The free end of an actuator's lead screw turns inside a hollow rod, and this part keeps it central there. It grips a steel sleeve, 16 mm outside and 10 mm long, that is clamped between two washers 20 mm across. The rod's bore is 23.6 mm. The rod slides past at 5 mm/s over 610 mm while the screw turns at 60 rpm. The side load is only part of the screw's weight, under 10 N. Air and grease must get past the part, and the washers must not squeeze it. Make 4,000 a year.

Light load, slow sliding and sparse grease suit acetal, moulded in a small tool.

Six fins, 3 mm wide, reach a 23.2 mm circle as made. Pressing the hub on the sleeve spreads them to about 23.3 mm, which leaves 0.3 mm of play in the rod. Between them lies roughly 92 mm² for air and grease; a plain ring would act as a piston. The hub is 2 mm thick. Fin roots have 0.8 mm radii, and the outside has 0.7° of draft.

The steel sleeve carries the clamping force, so the guide is only 8.6 mm long. That leaves 0.7 mm to each washer, room for the stub of the gate whichever way round it is fitted.

The moulded bore is tapered, so it is reamed to 15.9 mm and pressed on the sleeve with 0.1 mm of grip.

CAD program (build123d, mm):

```python
"""Tip guide."""

from math import hypot, radians, tan
from build123d import *

BOSS_DRAFT = 4
PLASTIC_DRAFT = 0.7
TIP_SLEEVE = (10.1, 16, 10)
TIP_GUIDE_GAP = 0.7  # to each washer: room for the gate's vestige, whichever way round the guide is pressed on
TIP_GUIDE_BORE, TIP_GUIDE_L = TIP_SLEEVE[1] - 0.1, TIP_SLEEVE[2] - 2 * TIP_GUIDE_GAP
ROD_D, ROD_WALL = 28.6, 2.5
HERE = [(0, 0)]


def section(outside, inside=None):
    """Half the section of a turned piece, in the XZ plane."""
    inside = inside or [(0, outside[0][1]), (0, outside[-1][1])]
    with BuildSketch(Plane.XZ) as half:
        with BuildLine():
            Polyline(*outside, *inside[::-1], close=True)
        make_face()
    return half.sketch


def drill(places, d, mouth, end, point=False, chamfer=0):
    """Holes along z from mouth to end, with a drill's point or a chamfered mouth."""
    way = 1 if end > mouth else -1
    lip = [(d / 2 + chamfer, mouth), (d / 2, mouth + way * chamfer)] if chamfer else [(d / 2, mouth)]
    with BuildPart(mode=Mode.PRIVATE) as hole:
        revolve(section([*lip, (d / 2, end)], [(0, mouth), (0, end + way * point * d / 2 * tan(radians(20)))]), Axis.Z)
    with Locations(*places):
        add(hole.part, mode=Mode.SUBTRACT)


def core(places, d, mouth, end, draft=BOSS_DRAFT, corner=0):
    """Cored holes, d across at their narrow end."""
    with BuildSketch(Plane.XZ) as half:
        Polygon((0, end), (d / 2, end), (d / 2 + abs(end - mouth) * tan(radians(draft)), mouth), (0, mouth), align=None)
        if corner:
            fillet(half.vertices().sort_by_distance((d / 2, end))[0], corner)
    with BuildPart(mode=Mode.PRIVATE) as one:
        revolve(half.sketch, Axis.Z)
    with Locations(*places):
        add(one.part, mode=Mode.SUBTRACT)


def tip_guide_moulding():
    """Grease and air pass between its fins."""
    hub_r, fin_r = TIP_GUIDE_BORE / 2 + 2, ROD_D / 2 - ROD_WALL - 0.2
    with BuildPart() as part:
        with BuildSketch() as outline:
            Circle(hub_r)
            with PolarLocations(0, 6):
                Rectangle(2 * fin_r, 3, align=(Align.MIN, Align.CENTER))
            Circle(fin_r, mode=Mode.INTERSECT)
            fillet([v for v in outline.vertices() if hypot(v.X, v.Y) < hub_r + 0.2], 0.8)
        extrude(amount=TIP_GUIDE_L, taper=PLASTIC_DRAFT)
        core(HERE, TIP_GUIDE_BORE - 0.6, TIP_GUIDE_L, 0, draft=0.5)
    return part.part


with BuildPart() as part:
    add(tip_guide_moulding())
    drill(HERE, TIP_GUIDE_BORE, 0, TIP_GUIDE_L)

result = part.part
```
